Design the gear that takes the motor's speed down first in a micro winch servo. Heights are in mm from the underside of its wheel.

It turns on a fixed 1.0 steel pin, between a thrust face at -0.05 and another gear at 3.0. The thrust face is 2.6 across; the deck round it lies at -0.35. On one side, 5.72 away, a 9-tooth motor pinion drives it: module 0.2, 20°, shift +0.5 module, teeth from -0.35 to 2.35. Opposite, 6.0 away, it drives a 39-tooth wheel: module 0.25, 20°, shift -0.5, teeth from 1.25 to 2.45. That wheel's shaft is 1.8 across at the height of the first mesh. The ratios are 48 : 9 and 39 : 9.

Stall puts 3.8 mN m through it; free speed is 6,380 rpm. Grease, damp air. 100,000 are needed each year.

Wheel and pinion are one moulding, so no joint has to carry the torque between them. At stall the pinion's teeth carry 3.8 / 1.125 = 3.4 N. The root stress is an estimated 32 MPa against 45 for damp PA6, so no glass is needed.

The wheel has 48 teeth, a 9.86 mm tip diameter and a 0.8 mm face. It passes the neighbouring shaft with 6.0 - 4.93 - 0.9 = 0.17 mm to spare and stays 0.45 under the next wheel. The 9-tooth pinion is shifted outward by 0.5 module against undercut and runs up to 2.95, which leaves 0.05 mm of play at each end.

The bore is 1.04 mm for a free fit on the pin. Three gates feed the wheel evenly. Their stubs lie in wells 0.3 mm deep in the underside, so they cannot rub on the deck.

CAD program (CadQuery, mm):

```python
"""First gear."""

from math import acos, cos, pi, radians, sin, tan
import cadquery as cq

BORE_CHAMFER = 0.1
DECK_TOP = 15.2


class Stage:
    def __init__(self, module, pinion, wheel, face, pressure_angle, shift, tips, feet):
        self.module = module
        self.pinion = pinion
        self.wheel = wheel
        self.face = face
        self.pressure_angle = pressure_angle
        self.shift = shift  # in modules; it thickens the pinion's teeth and thins the wheel's
        self.tips = tips  # diameters of pinion and wheel
        self.feet = feet  # diameters at which their flanks run into the round roots


STAGE_1 = Stage(0.2, 9, 48, 0.8, 20, 0.5, (2.35, 9.86), (1.65, 9.22))
STAGE_2 = Stage(0.25, 9, 39, 1.2, 20, 0.5, (2.94, 10.06), (2.08, 9.29))
BACKLASH = 0.14  # in modules
DECK_GAP = 0.35
FIRST_GAP = 0.45
SECOND_GAP = 0.55
END_PLAY = 0.05
FIRST_Z = DECK_TOP + DECK_GAP  # underside of each wheel
SECOND_Z = FIRST_Z + STAGE_1.face + FIRST_GAP
THIRD_Z = SECOND_Z + STAGE_2.face + SECOND_GAP
GATES, GATE_CIRCLE, WELL_D, WELL_DEPTH = 3, 6.2, 1.2, 0.3  # wells under each wheel sink the stubs of its gates
RUNNING_PLAY = 0.04
PIN_D = 1.0
PIN_BORE = PIN_D + RUNNING_PLAY


def polar(radius, angle):
    return radius * cos(angle), radius * sin(angle)


def involute_teeth(stage, count, shift, tip_d, foot_d, first_tooth):
    """A spur gear's outline, each root one arc that is tangent to both flanks; first_tooth is the angle at which one tooth stands."""
    pressure = radians(stage.pressure_angle)
    base_r, tip_r, foot_r = stage.module * count / 2 * cos(pressure), tip_d / 2, foot_d / 2
    start_r = max(base_r, foot_r)

    def slope(r):
        return acos(min(base_r / r, 1))

    def half_angle(r):
        return (pi / 2 + 2 * shift * tan(pressure) - BACKLASH / 2) / count + tan(pressure) - pressure - tan(slope(r)) + slope(r)

    radii = [start_r + (tip_r - start_r) * (k / 4) ** 1.5 for k in range(5)]
    step, foot, tip = 2 * pi / count, half_angle(start_r), half_angle(tip_r)
    outline = cq.Workplane("XY").moveTo(*polar(foot_r, radians(first_tooth) - foot))
    for k in range(count):
        middle = radians(first_tooth) + k * step
        if start_r > foot_r:
            outline = outline.lineTo(*polar(start_r, middle - foot))
        outline = (
            outline.spline(
                [polar(r, middle - half_angle(r)) for r in radii[1:]],
                tangents=[polar(1, middle - half_angle(r) + slope(r)) for r in (start_r, tip_r)],
                includeCurrent=True,
            )
            .threePointArc(polar(tip_r, middle), polar(tip_r, middle + tip))
            .spline(
                [polar(r, middle + half_angle(r)) for r in radii[-2::-1]],
                tangents=[polar(-1, middle + half_angle(r) - slope(r)) for r in (tip_r, start_r)],
                includeCurrent=True,
            )
        )
        if start_r > foot_r:
            outline = outline.lineTo(*polar(foot_r, middle + foot))
        outline = outline.tangentArcPoint(polar(foot_r, middle + step - foot), relative=False)
    return outline.close()


def pinion_teeth(stage, toward):
    """A tooth points toward the wheel."""
    return involute_teeth(stage, stage.pinion, stage.shift, stage.tips[0], stage.feet[0], toward)


def wheel_teeth(stage, toward):
    """A gap points toward the pinion."""
    return involute_teeth(stage, stage.wheel, -stage.shift, stage.tips[1], stage.feet[1], toward + 180 / stage.wheel)


driven = STAGE_1
from_angle = 180
driving = STAGE_2
to_angle = 0
height = THIRD_Z - END_PLAY - FIRST_Z
bore = PIN_BORE

wells = cq.Workplane("XY").polarArray(GATE_CIRCLE / 2, 0, 360, GATES).circle(WELL_D / 2).extrude(WELL_DEPTH)

result = (
    wheel_teeth(driven, from_angle)
    .extrude(driven.face)
    .union(pinion_teeth(driving, to_angle).extrude(height))
    .cut(cq.Workplane("XY").circle(bore / 2).extrude(height))
    .edges(cq.selectors.NearestToPointSelector((0, 0, 0)))
    .chamfer(BORE_CHAMFER)
    .cut(wells)
)
```
